A board on the outer side of the thigh tends to creep round the leg. It has to be tied to the fabric band that passes beneath it. Design that tie.

- The board is 9 mm thick. From its centre line, the rear edge lies 28.5 mm back, and a slot 4 mm wide and 31 mm long runs along the board from 14.4 to 18.4 mm back. Edges are rounded 1.5 mm.
- The band is 55 mm wide and 1.5 mm thick, and crosses at right angles. Its middle meets the middle of the slot.
- The thigh's surface is 5 mm from the board, and band and tie share that gap. The board's leg side carries 6 mm of soft foam, cut away for the band from the rear edge to 1 mm behind the centre line. There the thigh has curved away to 8 mm from the board.
- The board pulls along the band with up to 289 N, forward or backward.
- The tie is fitted once, when the band's place has been marked on the wearer, and stays on. It must not hurt the leg.
- Two a year.

Only the 10 mm of wood between slot and edge is there to hold on to, so the tie is a loop round it. I cut it from 25 mm white webbing, 1.5 mm thick. That leaves 3 mm at each end of the 31 mm slot.

It starts with a foot on the band under the board, rises through the slot, crosses the outer face, comes down over the rear edge and ends in a second foot on the band behind the board. Each foot is 22 mm long. A sewn seam holds by its thread, so each foot gets a box and cross of at least 30 stitches, six of them in the row nearest the wood, in thread that breaks at 100 N or more. With all 289 N on one foot, that is 289 / 30 = 10 N a stitch if all share it, and 289 / 6 = 48 N if that one row takes it alone.

With a foot on either side of the web, the band can slide neither forward nor backward. Under the board there is only one layer of tie and one of band, about 3 mm of the 5 mm gap, and no hard part near the skin. Only the front foot's last 6.5 mm lies under the foam as well. Tie and band, with the pile between them, are 3.2 mm thick there and press it in by 6 + 3.2 - 8 = 1.2 mm at most. The feet are stitched by hand once the webbing is through the slot.

CAD program (FreeCAD, mm):

```python
"""Upper thigh band keeper: the tie. The spine is the board.
The origin is on the board's centre line, at its outer face and the band's middle: x forward, y toward the leg, z along the slot."""

import FreeCAD as App
import Part
from FreeCAD import Vector
from math import asin, atan2, cos, hypot, pi, sin

SPINE_WIDTH, SPINE_TAPER = 60, 1 / 120
PLY, EDGE_R = 9, 1.5
# sewn onto a band on both sides of the spine's web, so that the spine cannot walk round the leg
KEEPER_WIDTH, KEEPER_SLOT, KEEPER_WEB, KEEPER_LAP = 25, 31, 10, 22  # width, length of its slots, the wood of a web, a sewn lap
WEB, WEB_GAP = 1.5, 0.15  # thickness of all tapes, and the pile between two layers
LAYER, BEND = WEB + WEB_GAP, EDGE_R + WEB / 2
STRAP_PLAY, SLACK_R = 0.1, 10  # off the wood; the radius of a bend that no edge shapes
GIRTH_ALONG, GIRTH_X, GIRTH_Y, GIRTH_R, GIRTH_HALF = 184, -30, 95, 88, 81  # Upper thigh
FRONT, REAR = 1, -1

half_width = SPINE_WIDTH / 2 - SPINE_TAPER * GIRTH_ALONG
keeper_edge = FRONT if GIRTH_X > 0 else REAR  # the spine's edge that lies nearer to the leg's middle


def edge_at(high):
    """Along a strap, from the spine's centre line to its edge, so far above the strap's middle."""
    return half_width + high * SPINE_TAPER


# A run is (x, y, heading, length, r): a straight (r = 0) or an arc of a strap's middle layer


def ahead(run, far):
    """What is left of a run after so far."""
    x, y, start, length, r = run
    if not r:
        return x + far * cos(start), y + far * sin(start), start, length - far, r
    heading = start + far / r
    return x + r * (sin(heading) - sin(start)), y - r * (cos(heading) - cos(start)), heading, length - far, r


def after(run, length, r=0):
    """The run that goes on from its end."""
    x, y, heading, _, _ = ahead(run, run[3])
    return x, y, heading, length, r


def before(run, length, r=0):
    """The run that leads up to its start."""
    x, y, heading, _, _ = run
    return ahead((x, y, heading, 0, r), -length)


def tangent(a, b):
    (x0, y0, r0), (x1, y1, r1) = a, b
    far = hypot(x1 - x0, y1 - y0)
    skew = asin((r1 - r0) / far)
    heading = atan2(y1 - y0, x1 - x0) - skew
    return x0 + r0 * sin(heading), y0 - r0 * cos(heading), heading, far * cos(skew), 0


def beside(run, gap):
    """The run that lies so far to its left."""
    x, y, heading, length, r = run
    x, y = x - gap * sin(heading), y + gap * cos(heading)
    return (x, y, heading, length * (1 - gap / r), r - gap) if r else (x, y, heading, length, r)


def leg_pulley(side, turn, layer=0):
    """The front or rear of the leg, under so many layers of tape."""
    return GIRTH_X + side * (GIRTH_R - GIRTH_HALF), GIRTH_Y, turn * (GIRTH_HALF + WEB / 2 + layer * LAYER)


def round_web(edge, turn):
    """Two pulleys round the web, on the spine's outer face: at the slot and at the edge."""
    inset = EDGE_R - STRAP_PLAY
    slot = edge_at(-KEEPER_WIDTH / 2) - KEEPER_WEB + inset
    outside = edge_at(KEEPER_SLOT / 2) - inset
    return [(edge * slot, inset, turn * BEND), (edge * outside, inset, turn * BEND)]


def under_keeper(turn, layer=0):
    """The pulley at which a keeper holds its band up to the spine."""
    return keeper_edge * (half_width - KEEPER_WEB / 2), PLY + LAYER + WEB / 2 + SLACK_R, turn * (SLACK_R + layer * LAYER)


def band_keeper_runs():
    """From a foot on the band, through the spine's slot, over its edge and down to the other foot."""
    edge = keeper_edge
    over, crown = round_web(edge, edge), under_keeper(edge, 1)
    legs = [leg_pulley(side, edge, 1) for side in (-edge, edge)]
    roots = []
    for foot, (x, _, _), side in zip((tangent(legs[0], crown), tangent(crown, legs[1])), over, (-edge, edge)):
        centres = beside(foot, -edge * BEND)
        root = ahead(centres, (x + side * 2 * BEND - centres[0]) / cos(foot[2]))
        roots.append((root[0], root[1], -edge * BEND))
    return footed([legs[0], roots[0], *over, roots[1], legs[1]], KEEPER_LAP)


def footed(pulleys, foot):
    """A keeper's runs, with so much before its first bend and after its last."""
    straights = [tangent(a, b) for a, b in zip(pulleys, pulleys[1:])]
    runs = [before(straights[0], foot - straights[0][3], pulleys[0][2]), straights[0]]
    for straight, (_, _, r) in zip(straights[1:], pulleys[1:]):
        runs += [after(runs[-1], (straight[2] - runs[-1][2]) * r % (2 * pi * abs(r)), r), straight]
    return [*runs, after(runs[-1], foot - straights[-1][3], pulleys[-1][2])]


def ribbon(runs, width, thickness=WEB):
    def point(run):
        return Vector(run[0], run[1], -width / 2)

    def side(gap):
        edges = []
        for run in (beside(run, gap) for run in runs):
            start, middle, end = (point(ahead(run, run[3] * share)) for share in (0, 0.5, 1))
            curve = Part.Arc(start, middle, end) if run[4] else Part.LineSegment(start, end)
            edges.append(curve.toShape())
        return edges

    first, last = (
        Part.LineSegment(point(beside(tip, thickness / 2)), point(beside(tip, -thickness / 2))).toShape()
        for tip in (runs[0], after(runs[-1], 0)))
    wire = Part.Wire([*side(thickness / 2), last, *reversed(side(-thickness / 2)), first])
    return Part.Face(wire).extrude(Vector(0, 0, width))


result = ribbon(band_keeper_runs(), KEEPER_WIDTH)
Part.show(result)
```
